Plastic pallets are pushed by hand into a bay of our palletizing cell and must slide home without catching on the floor. Design the track under one side of the pallet.

- Datum: the bay's centreline, the floor, and the rear face of the floor beam that stops the pallet.
- Pallet: 1100 wide, 1300 long. Its outer runner lies 455 to 550 from the centreline and has a 3 mm chamfer round its underside.
- A side guide stands on the floor with its inner face 555 from the centreline; the track is fixed to it and to the beam.
- The beam is box section with 8 mm outer corners.
- Load: a full pallet of 1,220 kg, shared by two tracks that lie flat on concrete.
- Indoors, with scraping at every change. 600 a year.

The floor carries the load, so this is a wearing strip and not a beam. Half a full pallet is 6.0 kN. Over a runner about 92 wide and 1200 long that is 0.05 MPa. Mild steel plate of 6.35 is ample, laser-cut and powder-coated.

It is 240 wide, with its outer edge welded to the guide, so the 95 runner is always fully on it. At 1200 long it leaves the last 100 of the pallet overhanging.

The entry decides the shape. A square step of 6.35 would catch the pallet, whose chamfer is only 3 high. I grind the end to a ramp of 25°, about 13 long, which starts from an edge 0.3 thick. The chamfer rides over that, and the edge isn't a knife. The long edges are broken by 0.3 for hands and coating. The piece is symmetrical, so it serves either side.

CAD program (build123d, mm):

```python
"""Pallet skid. x = 0 is its own middle, 435 from the bay's centreline; y runs from its end at the beam to the ramp, and z = 0 is the floor."""

import math
from functools import cache
from build123d import *

EDGE_BREAK = 0.3  # cut edges that a hand meets are brushed or milled back by this much before they are coated


def polar(r, angle):
    return r * math.cos(math.radians(angle)), r * math.sin(math.radians(angle))


def block(x, y, z, mode=Mode.ADD):
    with Locations((sum(x) / 2, sum(y) / 2, sum(z) / 2)):
        Box(abs(x[1] - x[0]), abs(y[1] - y[0]), abs(z[1] - z[0]), mode=mode)


FOOT_T = 6.35
SKID, SKID_RAMP, SKID_EDGE = (240, 1200), 25, 0.3  # the pallets slide in on these, up a ramp at the rear end


@cache
def make_pallet_skid(broken=EDGE_BREAK):
    half = SKID[0] / 2
    with BuildPart() as part:
        block((-half, half), (0, SKID[1]), (0, FOOT_T))
        if broken:
            chamfer(part.edges().filter_by(Axis.Y), broken)
        split(bisect_by=Plane((0, SKID[1], SKID_EDGE), z_dir=(0, *polar(1, 90 - SKID_RAMP))), keep=Keep.BOTTOM)
    return part.part


result = make_pallet_skid()
```
